Mains, load and solar cables reach a home inverter from below, at its rear. They pass through three glands into a covered terminal space on the outside of the rear wall. Design the part that holds the glands and closes this space from below.

Distances count outward from the wall's outer face, heights from the inverter's lower edge.
- The wall is steel, flat here, and free below the terminals, which lie at height 90.
- The removable cover is 172 mm wide inside. Its front's inner face lies at 41, its lower edge at height 29.
- Glands: M25 × 1.5, hexagon 30 across flats, reaching 30 mm below their seat. The locknuts above are 32 across flats.
- The inverter may be set down on a floor, so no gland may reach below height 0.
- Each cable may be pulled down with 100 N, all three at once.
- No 12 mm finger may get in.
- Dry room; 1,500 a year.

Three cables hang on this part, so it belongs to the case and not to the removable cover. A steel angle can be spot-welded to the wall: DC01, 1.5 mm, laser-cut, bent once and tumbled, then powder-coated together with the wall after welding.

The shelf is 170 mm wide and 39 deep. It fits inside the cover with 1 mm at each side and 2 mm in front, too little for a finger. Its top lies at height 33, so the glands end 1.5 mm above the floor when the inverter is set down.

The three 25.3 mm holes are 50 mm apart, which leaves 13 mm between the corners of neighbouring locknuts. They lie 22 mm from the wall: the locknuts clear it by 3.5 mm, and the glands clear the 18 mm leg, which points down, by 3 mm.

At the fold, three pulls give 300 × 21 / (170 × 1.5² / 6) = 99 MPa, below the roughly 140 MPa at which such steel begins to yield.

The model, in FreeCAD:

```python
"""Gland shelf. z = 0 is its top, at height 33; y counts outward from the wall's outer face."""

import math

import FreeCAD as App
import Part
from FreeCAD import Vector

PLATE = 1.5
SHELF_W = 170
SHELF_D = 39
SHELF_LEG = 18
GLAND_PITCH = 50
GLAND_OUT = 22
GLAND_HOLE = 25.3
GLANDS = [(k * GLAND_PITCH, GLAND_OUT) for k in (-1, 0, 1)]


def bent(t, x, depth, leg):
    """The section of a sheet folded down at the back, with an inside radius of one thickness."""
    r = 2 * t  # outside radius, about the same centre as the inside one

    def on_bend(radius):
        return Vector(x, r - radius * math.sqrt(0.5), -r + radius * math.sqrt(0.5))

    outer_leg, outer_top = Vector(x, 0, -r), Vector(x, r, 0)
    inner_leg, inner_top = Vector(x, t, -r), Vector(x, r, -t)
    back_low, front_low = Vector(x, 0, -leg), Vector(x, t, -leg)
    tip_high, tip_low = Vector(x, depth, 0), Vector(x, depth, -t)
    edges = [
        Part.LineSegment(back_low, outer_leg).toShape(),
        Part.Arc(outer_leg, on_bend(r), outer_top).toShape(),
        Part.LineSegment(outer_top, tip_high).toShape(),
        Part.LineSegment(tip_high, tip_low).toShape(),
        Part.LineSegment(tip_low, inner_top).toShape(),
        Part.Arc(inner_top, on_bend(t), inner_leg).toShape(),
        Part.LineSegment(inner_leg, front_low).toShape(),
        Part.LineSegment(front_low, back_low).toShape(),
    ]
    return Part.Face(Part.Wire(edges))


def rounds(d, places, depth=3):
    return [Part.makeCylinder(d / 2, 2 * depth, Vector(x, y, -depth)) for x, y in places]


shelf = bent(PLATE, -SHELF_W / 2, SHELF_D, SHELF_LEG).extrude(Vector(SHELF_W, 0, 0))
shelf = shelf.cut(rounds(GLAND_HOLE, GLANDS))  # for M25 glands

result = shelf
Part.show(result)
```
